Three of these gears share the load in a low-backlash planetary gearbox.
- Meshes with a 24-tooth sun and a 96-tooth ring: module 0.6, 20°, spur, centre distance 18 mm.
- The sun's teeth are thinned by 0.005 mm and the ring's spaces widened by 0.015 mm. Backlash must come to 0.02 mm at the sun and 0.03 mm at the ring.
- Turns on a drawn-cup needle bearing, 14 mm outside and 12 mm long, which is pressed in and needs an R6 seat in a thin rim.
- Runs between two thrust washers 14.2 mm apart.
- Peak tooth force 300 N at each mesh, reversing; 1,600 rpm on the pin.
- Works in synthetic gear oil.
- 6,000 a year.

The centre distance and the two mating gears give 36 teeth. Each tooth is thinned by 0.015 mm, which produces both backlash values.

The gear is 14 mm wide and leaves 0.2 mm of end play between the washers. The tooth load is then 300 / (14 × 0.6) = 36 MPa before the form factor. Each tooth is loaded on both flanks in every turn, so I choose 16MnCr5, case-hardened for wear over a tough core.

Both faces are flat, without a hub, so blanks can be stacked on one arbor for hobbing. Bore and flanks are ground after hardening. The 13.975 mm bore is the middle of R6. From bore to tooth root the rim is 3.1 mm, about five modules. The chamfers at the bore lead the bearing cup in.

CAD program (FreeCAD, mm):

```python
"""Planet."""

import math
import FreeCAD as App
import Part
from FreeCAD import Vector

MODULE, PRESSURE_ANGLE = 0.6, 20
THINNING = 0.015
PLANET_TEETH = 36
PLANET_W = 14
NEEDLE_D = 14
NEEDLE_FIT = 0.025  # R6, the seat of a drawn cup in a thin rim, which closes the needles' play
NEEDLE_SEAT_D = NEEDLE_D - NEEDLE_FIT


def polar(radius, angle):
    return Vector(radius * math.cos(math.radians(angle)), radius * math.sin(math.radians(angle)), 0)


def half_section(outside, inside):
    points = [Vector(d / 2, 0, z) for d, z in outside + inside[::-1]]
    return Part.Face(Part.makePolygon(points + points[:1]))


def gear_outline(teeth, tip, root, thinning):
    """Involute teeth, the first one on +x. tip and root are in modules from the pitch circle."""
    pitch = MODULE * teeth / 2
    base = pitch * math.cos(math.radians(PRESSURE_ANGLE))
    outer, inner = pitch + tip * MODULE, pitch - root * MODULE
    start = max(base, inner)

    def involute(r):
        angle = math.acos(base / r)
        return math.degrees(math.tan(angle) - angle)

    def flank(r, middle, side):
        return polar(r, middle + side * (90 / teeth - math.degrees(thinning / 2 / pitch) + involute(pitch) - involute(max(r, base))))

    edges, step = [], 360 / teeth
    for middle in (k * step for k in range(teeth)):
        if start > inner:
            edges.append(Part.LineSegment(flank(inner, middle, -1), flank(start, middle, -1)).toShape())
        edges.append(Part.Arc(*(flank(r, middle, -1) for r in (start, pitch, outer))).toShape())
        edges.append(Part.Arc(flank(outer, middle, -1), polar(outer, middle), flank(outer, middle, 1)).toShape())
        edges.append(Part.Arc(*(flank(r, middle, 1) for r in (outer, pitch, start))).toShape())
        if start > inner:
            edges.append(Part.LineSegment(flank(start, middle, 1), flank(inner, middle, 1)).toShape())
        edges.append(Part.Arc(flank(inner, middle, 1), polar(inner, middle + step / 2), flank(inner, middle + step, -1)).toShape())
    return Part.Face(Part.Wire(edges))


PLANET_D = MODULE * (PLANET_TEETH + 2)
PLANET_OUTSIDE = [(PLANET_D - 0.6, 0), (PLANET_D, 0.3), (PLANET_D, PLANET_W - 0.3), (PLANET_D - 0.6, PLANET_W)]
PLANET_INSIDE = [(NEEDLE_D + 0.6, 0), (NEEDLE_SEAT_D, 0.5), (NEEDLE_SEAT_D, PLANET_W - 0.5), (NEEDLE_D + 0.6, PLANET_W)]

blank = half_section(PLANET_OUTSIDE, PLANET_INSIDE).revolve(Vector(0, 0, 0), Vector(0, 0, 1), 360)
blank.rotate(Vector(0, 0, 0), Vector(0, 0, 1), 180 / PLANET_TEETH)  # the seam lies in a tooth gap
teeth = gear_outline(PLANET_TEETH, 1, 1.25, THINNING).extrude(Vector(0, 0, PLANET_W))
planet = blank.common(teeth)

result = planet
Part.show(result)
```
